A lever switch has to sit on the left flank of a research car, below its equipment tray, where a thumb finds it. Coordinates: x forward from the middle between the axles, y left, z up from the floor.

- The tray's underside is at z 80.5. It has M3 clearance holes at x −80 and x −55, both at y 71.
- The switch has a 6 mm threaded bushing for panels about 1.5 mm thick. Its axis is at x −61, z 67, and the panel's outer face at y 80.
- A sensor carrier also needs an M3 fixing in that face, at x −80, z 65.
- A deck at the tray's underside ends at x −88. Plugs begin at x −40. Motor leads run below z 52.
- A thumb presses with 10 N.

One face under the tray and one at the flank, at right angles, make an angle piece. It is laser cut from 1.52 mm aluminium 5052 and bent once.

The piece is 39 mm long, from x −87 to −48. That takes both tray screws and leaves 1 mm to the deck and 8 mm to the plugs. The flank hangs down to z 54, above the motor leads. The flange reaches in to y 66, so the screws at y 71 have 5 mm of sheet behind them.

The flank has a 6.2 mm hole for the bushing and a 3.4 mm hole for the sensor carrier.

A 10 N push at the switch acts 13.5 mm below the tray: 0.135 N m. Across 39 mm of 1.52 mm sheet, with 15 mm³, that is 9 MPa, so the panel stays firm under the thumb.

CAD program (build123d, mm):

```python
"""Left switch bracket."""

import math
from build123d import *

M3_CLEAR = 3.4
SHEET = 1.52
BEND_R = 1.52
SETBACK = SHEET + BEND_R  # from the outside of a square bend to its flat
BRACE_Z = 62
BRACE_T = 2
BRACE_POST_H = 15
DECK_Z = BRACE_Z + BRACE_T + BRACE_POST_H
DECK_TOP = DECK_Z + SHEET
WALL_Y = 80
BRACKET_X, BRACKET_Z, BRACKET_SCREWS, BRACKET_SCREW_Y = (-87, -48), 54, (-80, -55), 71
SWITCH_AT, FENCE_SCREW = (-61, 67), (-80, 65)  # x, z


def outline(points, mode=Mode.ADD):
    """A polygon in the open sketch; a third number rounds that corner."""
    flat = [p[:2] for p in points]
    if sum(a[0] * b[1] - a[1] * b[0] for a, b in zip(flat, flat[1:] + flat[:1])) < 0:
        flat.reverse()
    face = Face(Wire.make_polygon(flat))
    for x, y, *radius in points:
        if radius and radius[0]:
            face = face.fillet_2d(radius[0], [face.vertices().sort_by_distance((x, y, 0))[0]])
    add(face, mode=mode)


def circles(points, d, mode=Mode.SUBTRACT):
    with Locations(*points):
        Circle(d / 2, mode=mode)


def across(y):
    """The plane at y, with sketch coordinates x and z; it faces -Y."""
    return Plane.XZ.offset(-y)


def fold(plane, a, b, angle, radius=BEND_R):
    """Adds the bend along edge a-b of a flat that lies to its right, and gives the plane of the next flat (x along the edge from a)."""
    a, b = plane.from_local_coords(a), plane.from_local_coords(b)
    edge = Plane(origin=a, x_dir=b - a, z_dir=plane.z_dir)
    lift = SHEET + radius if angle > 0 else -radius
    hinge = Axis(a + plane.z_dir * lift, edge.x_dir * math.copysign(1, angle))
    revolve(Face(Wire.make_polygon([a, b, b + plane.z_dir * SHEET, a + plane.z_dir * SHEET])), hinge, abs(angle))
    return Plane(edge.location * Pos(0, 0, lift) * Rot(angle, 0, 0) * Pos(0, 0, -lift))


a, b = BRACKET_X
with BuildPart() as bracket:
    with BuildSketch(across(WALL_Y)):
        outline([(a, DECK_TOP - SETBACK), (b, DECK_TOP - SETBACK), (b, BRACKET_Z, 1.5), (a, BRACKET_Z, 1.5)])
        circles([SWITCH_AT], 6.2)
        circles([FENCE_SCREW], M3_CLEAR)
    extrude(amount=SHEET)
    with BuildSketch(fold(across(WALL_Y), (a, DECK_TOP - SETBACK), (b, DECK_TOP - SETBACK), 90)):
        outline([(0, 0), (b - a, 0), (b - a, 11, 2), (0, 11, 2)])
        circles([(x - a, WALL_Y - SETBACK - BRACKET_SCREW_Y) for x in BRACKET_SCREWS], M3_CLEAR)
    extrude(amount=SHEET)

result = bracket.part
```
